- Cross saddle of a lathe's tool gang: it travels sideways and carries a vertical slide in front. 300 a year.
- Datum: midpoint of the rear carriages' faces; u sideways, positive to the left as seen from the front, v up, depth forward.
- Rear: four size-25 carriages at u ±150, v ±95, each M6 on 35 x 35; nut housing, M6 at u 117 and 147, v ±28.
- Front, at depth 45: two size-20 rails, 320 long, at u ±105, centred on v 25.
- Vertical screw at u 0, depth 40. Its nut housing is 70 wide and reaches back to depth 14. Seated at depth 35: motor bracket, M8 at u ±66, v 144 and 190; end support, M6 at u ±50, v -128. Around the screw the bracket is 104 square, from v 126 up.
- A fixed sheet, rear face at depth 33, begins at u 154; the saddle travels 10 further toward it.
- A cover band ends at u -190, on M4 at depth 6, v -40 and 160.
- Two slide covers lie on the front: M5 at u -180, v -60 and 180, and at u 134, v 40 and 195. The cassette of the slide's roller cover is screwed on through them: M5 at u -180 and 134, v -95.
- An arm for the cables sits on the rear: M6 at u 126 and 170, v 175.
- Cutting force 1,200 N sideways, at v -230, depth 113. Oil mist.

Two guideways at right angles share one plate, so stiffness and flatness decide. I cast it in GJL-300, 45 mm thick and about 380 x 350, with 1.5 degrees of draft and 3 mm of stock on the faces, then mill both sides.

The vertical screw lies 5 mm inside the front face, which keeps the slide close to the saddle. Its nut needs a trough 76 wide and 35 deep; 10 mm of iron remain behind it. At the top a well 108 wide goes right through for the motor bracket.

From u 142 on, the front is cut back to depth 31. There the saddle passes 2 mm behind the fixed sheet, and the step still stops short of its edge at the end of travel.

Shoulders 3.5 high line up one rail in front and two carriages behind. The carriage screws sit in counterbores with 14 mm of iron under their heads. Five 7 mm holes take clamping screws for milling.

CAD program (CadQuery, mm):

```python
"""Y1 saddle, drawn where it stands in the machine: x = 1435 - depth, y = 760 + u, z = 1280 + v.

Y1 is the sideways feed, X1 the vertical one.
"""

import math
import cadquery as cq

DRAFT = 1.5
FILLET = 4
STOCK = 3
PARTITION_X = 1400
SHEET = 2
BAND_X = 1422
Y1_FACE, Y1_BACK, GANG_Y0, GANG_Y1 = 1390, 1435, 570, 950
GANG_STEP_Y = 902  # from here on the front is cut back, to pass behind the fixed sheet
SHOULDER = 3.5  # datum edges of the first rail and its carriages
Y1_PARTING = Y1_FACE - SHOULDER - STOCK
Y1_TOP = Y1_BACK + SHOULDER + STOCK
CLAMP_HOLE = 7
Y1_CLAMPS = [(615, 1275), (615, 1435), (697, 1188), (823, 1188), (924, 1430)]
STEP_FLOOR = PARTITION_X + 2 * SHEET
BRACKET_FLOOR = 1400


def grid(us, vs):
    return [(u, v) for u in us for v in vs]


def block(x0, x1, y0, y1, z0, z1):
    return cq.Workplane("XY", origin=(x0, y0, z0)).box(x1 - x0, y1 - y0, z1 - z0, centered=False)


def bores(x0, x1, d, spots):
    return cq.Workplane("YZ", origin=(x0, 0, 0)).pushPoints(spots).circle(d / 2).extrude(x1 - x0)


def pocket(floor, y0, y1, z0, z1):
    return (
        cq.Workplane("YZ", origin=(floor, (y0 + y1) / 2, (z0 + z1) / 2))
        .rect(y1 - y0, z1 - z0)
        .extrude(-100)
        .edges("|X")
        .fillet(10.5)
    )


def dish(mouth, face, spot):
    """Cast hollow that keeps the head of a clamping screw below a machined face."""
    way = math.copysign(1, face - mouth)
    cone = cq.Solid.makeCone(18, 12, abs(face - mouth) + 6, cq.Vector(mouth, *spot), cq.Vector(way, 0, 0))
    return cq.Workplane(obj=cone).faces(">X" if way > 0 else "<X").edges().fillet(FILLET)


# The notch takes the X1 motor bracket
y0, y1, middle = GANG_Y0 - STOCK - 1, GANG_Y1, (GANG_Y0 + GANG_Y1) / 2
outline = [
    (y0, 1140), (y1, 1140), (y1, 1490), (middle + 49, 1490),
    (middle + 49, 1401), (middle - 49, 1401), (middle - 49, 1490), (y0, 1490),
]
section = cq.Sketch().polygon([*outline, outline[0]]).vertices().fillet(8)
piece = (
    cq.Workplane("YZ", origin=(Y1_PARTING, 0, 0))
    .placeSketch(section)
    .extrude(Y1_TOP - Y1_PARTING, taper=DRAFT)
)

# The face that the X1 rails lie on
front = block(Y1_PARTING - 10, Y1_FACE, 500, 1000, 1100, 1530)
piece = piece.cut(front.cut(block(Y1_FACE - SHOULDER, Y1_FACE, 847, 855, 1145, 1465)))

# The face that lies on the Y1 carriages
back = block(Y1_BACK, Y1_TOP + 10, 500, 1000, 1100, 1530)
piece = piece.cut(back.cut(block(Y1_BACK, Y1_BACK + SHOULDER, 581, 939, 1209, 1217)))

piece = piece.cut(block(Y1_PARTING - 10, Y1_TOP + 10, 500, GANG_Y0, 1100, 1530))
piece = piece.cut(block(Y1_PARTING - 10, STEP_FLOOR, GANG_STEP_Y, 1000, 1100, 1530))

# Under the screw: the nut's trough, the motor's well, and the seats of bracket and end support
piece = (
    piece.cut(pocket(1425, middle - 38, middle + 38, 1133, 1414))
    .cut(pocket(1449, middle - 54, middle + 54, 1396, 1704))
    .cut(pocket(BRACKET_FLOOR, middle - 84, middle + 84, 1400, 1498))
    .cut(pocket(BRACKET_FLOOR, middle - 64, middle + 64, 1135, 1169))
)

for spot in Y1_CLAMPS[:-1]:
    piece = piece.cut(dish(Y1_PARTING, Y1_FACE, spot))
piece = piece.cut(dish(Y1_PARTING, STEP_FLOOR, Y1_CLAMPS[-1]))
for spot in Y1_CLAMPS:
    piece = piece.cut(dish(Y1_TOP, Y1_BACK, spot))
piece = piece.cut(bores(Y1_FACE, Y1_BACK, CLAMP_HOLE, Y1_CLAMPS))

# for eye bolts
piece = piece.cut(
    cq.Workplane("XY", origin=(0, 0, 1464)).pushPoints(grid((1419,), (612, 908))).circle(6).extrude(26)
)

# Counterbored holes for the screws of the Y1 carriages and nut housing
block_screws = grid((592.5, 627.5, 892.5, 927.5), (1167.5, 1202.5, 1357.5, 1392.5))
nut_screws = grid((877, 907), (1252, 1308))
for seat, spots in ((Y1_BACK - 14, block_screws), (Y1_BACK - 11, nut_screws)):
    piece = piece.cut(bores(seat, Y1_BACK, 6.6, spots))
    piece = piece.cut(bores(Y1_PARTING - 5, seat, 11, spots))

# Tapped holes for the X1 rails, bracket and end support
rail_screws = grid((middle - 105, middle + 105), (1185, 1245, 1305, 1365, 1425))
piece = (
    piece.cut(bores(Y1_FACE, Y1_FACE + 13.4, 5, rail_screws))
    .cut(bores(BRACKET_FLOOR, BRACKET_FLOOR + 18.75, 8, grid((middle - 66, middle + 66), (1424, 1470))))
    .cut(bores(BRACKET_FLOOR, BRACKET_FLOOR + 13, 6, grid((middle - 50, middle + 50), (1152,))))
)

# Tapped holes for the slide covers, cassette, band and arm
FRONT_SLIDE_SCREWS = grid((580,), (1220, 1460))
REAR_SLIDE_SCREWS = grid((894,), (1320, 1475))
X1_CASSETTE_SCREWS = grid((580, 894), (1185,))
BAND_SCREWS = grid((BAND_X + 7,), (1240, 1440))
Y1_ARM_SCREWS = grid((886, 930), (1455,))
piece = piece.cut(
    bores(Y1_FACE, Y1_FACE + 10.4, 5, FRONT_SLIDE_SCREWS + REAR_SLIDE_SCREWS + X1_CASSETTE_SCREWS)
)
piece = piece.cut(
    cq.Workplane("XZ", origin=(0, GANG_Y0, 0)).pushPoints(BAND_SCREWS).circle(2).extrude(-10.1)
)
piece = piece.cut(bores(Y1_BACK - 18, Y1_BACK, 6, Y1_ARM_SCREWS))

result = piece
```
